Behind the front plate of an underwater vehicle, this part holds three cameras and a compass in line with their places. Positions are across and up from the hull's axis. Two stereo cameras, 29 mm square, sit at (±52, 0), a 40 mm square camera at (0, 56) and a 28 mm square compass at (0, −62). Each has two M3 threads, at (10, 10) and (−10, −10) from its centre, and a plug at its back that needs 24 × 10 mm. Four posts with M5 threads stand at (±30, ±30). Leads run straight back from M10 fittings at (±61, ±50), and one from the centre. The bore round it is 188 mm. The space is dry, but stray reflections would spoil the pictures. The units weigh 0.27 kg together; 20 brackets a year.

Stereo measurement depends on the two cameras keeping their angle to each other, so one flat plate carries them all. It is 6061-T6, 3.04 mm thick, laser-cut and anodised black against reflections. With 0.27 kg on four posts it needs no folds.

All positions come from one cut: eight 3.4 mm holes for the units, four of 5.5 mm for the posts, and a 24 × 10 mm window behind each unit, so that its plug can be pulled from the back. A 12 mm hole in the middle takes a grommet for the central lead.

The outline follows what it carries. It is 148 mm wide at the stereo pair, slopes in above and below, and ends in a tongue 32 mm wide for the compass. The slopes leave the leads from the four corner fittings free: the upper ones run about 10 mm outside the edge.

The model, in CadQuery:

```python
"""Camera bracket."""

import cadquery as cq

STEREO_HALF, MAIN_CAMERA_Z = 52, 56
FACE_PORTS = [(-STEREO_HALF, 0), (STEREO_HALF, 0), (0, MAIN_CAMERA_Z)]
CAMERA_POST_AT = 30
BRACKET_T = 3.04
CAMERA_PITCH = 20
USB_WAY = (24, 10)  # passes a USB 3 Micro-B plug with its lock screws
COMPASS_SPOT = (0, -62)
CLEAR = {3: 3.4, 4: 4.5, 5: 5.5}


def corners(x, y):
    return [(a * x, b * y) for a, b in ((1, 1), (-1, 1), (-1, -1), (1, -1))]


CAMERA_POSTS = corners(CAMERA_POST_AT, CAMERA_POST_AT)
CAMERA_SCREWS = corners(CAMERA_PITCH / 2, CAMERA_PITCH / 2)[::2]
BRACKET_SIDE = [(16, -78, 4), (16, -42, 4), (36, -42, 10), (74, -22, 10), (74, 22, 10), (24, 73, 10)]
BRACKET_OUTLINE = [*BRACKET_SIDE, *[(-x, y, r) for x, y, r in BRACKET_SIDE[::-1]]]
BRACKET_UNITS = [*FACE_PORTS, COMPASS_SPOT]
BRACKET_SCREWS = [(x + u, y + v) for x, y in BRACKET_UNITS for u, v in CAMERA_SCREWS]
GROMMET_D = 12
BRACKET_HOLES = [(GROMMET_D, [(0, 0)]), (CLEAR[3], BRACKET_SCREWS), (CLEAR[5], CAMERA_POSTS)]

bracket = cq.Workplane("XY").polyline([(x, y) for x, y, _ in BRACKET_OUTLINE]).close().extrude(BRACKET_T)
for x, y, r in BRACKET_OUTLINE:
    bracket = bracket.edges(cq.selectors.NearestToPointSelector((x, y, BRACKET_T / 2))).fillet(r)

usb_ways = (
    cq.Workplane("XY")
    .pushPoints(BRACKET_UNITS)
    .box(*USB_WAY, BRACKET_T, centered=(True, True, False))
    .edges("|Z")
    .fillet(3)
)
bracket = bracket.cut(usb_ways)

for d, spots in BRACKET_HOLES:
    bracket = bracket.faces(">Z").workplane(origin=(0, 0, 0)).pushPoints(spots).hole(d)

result = bracket
```
